- Keeps a drone's hand controller in place on the flat lid of an equipment box, which is now and then slid out and carried.
- Controller: 183 x 137 x 48, corners R14, 0.7 kg. A small lever presses a button on its top with up to 7.5 N.
- Its sockets are on one long side and one end; the lowest starts 20 above its base.
- The lid has two M3 studs, 162 apart, on the controller's short centreline. A 20 mm strap goes over the controller and ends on the same studs.
- The controller must lift out once the strap is open.
- Indoors, 10 to 35 °C.
- 300 a year for five years.

The strap holds the controller down, so this piece only has to stop it sliding. That takes a shallow tray: 20 mm high, with 1 mm of play all round. The controller stands on a 2.4 mm floor, so its lowest socket begins 22.4 mm up and the plugs pass over the wall.

Fifteen hundred pieces justify a simple ABS mould if it opens straight, without slides. Every wall leans 1° for that, the outside inward and the inside outward, so the wall goes from 2.4 mm at the floor to 1.7 mm at the top.

The floor has a 135 x 89 mm opening, which leaves a 25 mm ledge round the controller's edge. Two ears, 30 mm wide, reach out to the studs, where one nut clamps both ear and strap. The walls meet the floor and the ears with 1 mm radii.

The part in build123d (millimetres):

```python
"""Cradle. Locates the drone's hand controller, which a strap holds down on its floor."""

import math
from build123d import *

def tan(degrees):
    return math.tan(math.radians(degrees))


CLEAR = {3: 3.4, 4: 4.5, 5: 5.5, 6: 6.6}  # clearance holes, ISO 273
MOULDED = 2.4  # wall of the plastic pieces
HANDSET = (183, 137, 48)
HANDSET_R = 14
HANDSET_PLAY = 1
CRADLE_H = 20
CRADLE_STUDS = 162
CRADLE_DRAFT = 1
SIDES = (1, -1)
Z = Vector(0, 0, 1)


def grid(dx, dy, x=0, y=0):
    """The corners of a rectangle, or the ends of a line where one side is 0."""
    return [(x + i * dx / 2, y + j * dy / 2) for i in (SIDES if dx else (0,)) for j in (SIDES if dy else (0,))]


def holes(points, d):
    with BuildSketch() as pattern:
        with Locations(*points):
            Circle(d / 2)
    return pattern.sketch


length, width, r = HANDSET[0] + 2 * HANDSET_PLAY, HANDSET[1] + 2 * HANDSET_PLAY, HANDSET_R + HANDSET_PLAY
with BuildPart() as cradle:
    with BuildSketch():
        RectangleRounded(length + 2 * MOULDED, width + 2 * MOULDED, r + MOULDED)
    extrude(amount=CRADLE_H, taper=CRADLE_DRAFT)
    with BuildSketch():  # ears
        RectangleRounded(30, CRADLE_STUDS + 12, 6)
    extrude(amount=MOULDED)
    fillet(cradle.edges().filter_by(Axis.X).group_by(Axis.Z)[1].sort_by_distance((0, 0, 0))[:2], HANDSET_PLAY)
    with BuildSketch(Plane.XY.offset(CRADLE_H)):
        spread = (CRADLE_H - MOULDED) * tan(CRADLE_DRAFT)
        RectangleRounded(length + 2 * spread, width + 2 * spread, r + spread)
    extrude(amount=CRADLE_H - MOULDED, dir=-Z, taper=CRADLE_DRAFT, mode=Mode.SUBTRACT)
    fillet(cradle.faces().filter_by(Plane.XY).group_by(Axis.Z)[1].sort_by(SortBy.AREA)[-1].edges(), HANDSET_PLAY)
    with BuildSketch():
        RectangleRounded(length - 50, width - 50, r)
        add(holes(grid(0, CRADLE_STUDS), CLEAR[3]))
    extrude(amount=MOULDED, mode=Mode.SUBTRACT)

result = cradle.part
```
